Two angular-contact bearings carry the thrust of a ball screw. This part holds them in their housing. Heights are from the bearings' outer face.

- The bearings measure 72 mm outside. The outer ring's face is free from Ø62 outward; the inner ring, up to Ø47, turns at 3,000 rpm.
- Above them the housing has an M76 × 1.5 thread, from 2 to 14 mm.
- At 14 mm a rubber buffer, Ø72 inside and Ø93 outside, rests on the housing and overlaps the opening. Nothing may stand proud there.
- The Ø40 screw passes through the middle.
- The screw can pull with 30.6 kN.
- Only the buffer's side is open to tools.
- 120 a year.

The buffer leaves no room for a flange or screw heads, so the part is a threaded ring that goes in flush. It is 14 mm thick and uses nearly all 12 mm of the housing's thread. If half the thread's cylinder is metal, 30.6 kN gives 30,600 / (π × 76 × 12 / 2) = 21 MPa, which is light for C45.

Only the outer bearing ring may be touched. The lower face is therefore relieved to Ø62 for 1 mm, which keeps it off the turning inner ring. Above that the bore is Ø44, 2 mm clear of the screw all round.

Four blind holes, Ø6.2 × 8 mm on a 60 mm circle, take a pin spanner from the open side. The ring goes in with medium thread locker, since the screw's thrust reverses and could otherwise work it loose. Everything else is turned in two chuckings, with the thread cut on the lathe.

CAD program (CadQuery, mm):

```python
"""Clamp ring."""

import cadquery as cq

BOSS_BORE = 62
CLAMP_THREAD, CLAMP_T, CLAMP_BORE, CLAMP_PCD, CLAMP_HOLE, CLAMP_HOLE_L = 76, 14, 44, 60, 6.2, 8  # screwed in flush with a pin spanner

CLAMP_OUT = [
    (CLAMP_THREAD / 2 - 1, 0),
    (CLAMP_THREAD / 2, 1),
    (CLAMP_THREAD / 2, CLAMP_T - 1),
    (CLAMP_THREAD / 2 - 1, CLAMP_T),
]
CLAMP_IN = [
    (CLAMP_BORE / 2 + 0.5, CLAMP_T),
    (CLAMP_BORE / 2, CLAMP_T - 0.5),
    (CLAMP_BORE / 2, 1),
    (BOSS_BORE / 2, 1),
    (BOSS_BORE / 2, 0),
]


def drill(top, d, depth):
    """Blind holes that end in the drill's point."""
    return (
        cq.Workplane("XZ")
        .polyline([(0, top), (d / 2, top), (d / 2, top - depth), (0, top - depth - 0.3 * d)])
        .close()
        .revolve(360, (0, 0), (0, 1))
        .val()
    )


pin_hole = drill(CLAMP_T, CLAMP_HOLE, CLAMP_HOLE_L)
holes = (
    cq.Workplane("XY")
    .polarArray(CLAMP_PCD / 2, 0, 360, 4)
    .eachpoint(lambda loc: pin_hole.moved(loc))
)

ring = (
    cq.Workplane("XZ")
    .polyline(CLAMP_OUT + CLAMP_IN)
    .close()
    .revolve(360, (0, 0), (0, 1))
    .cut(holes)
)

result = ring
```
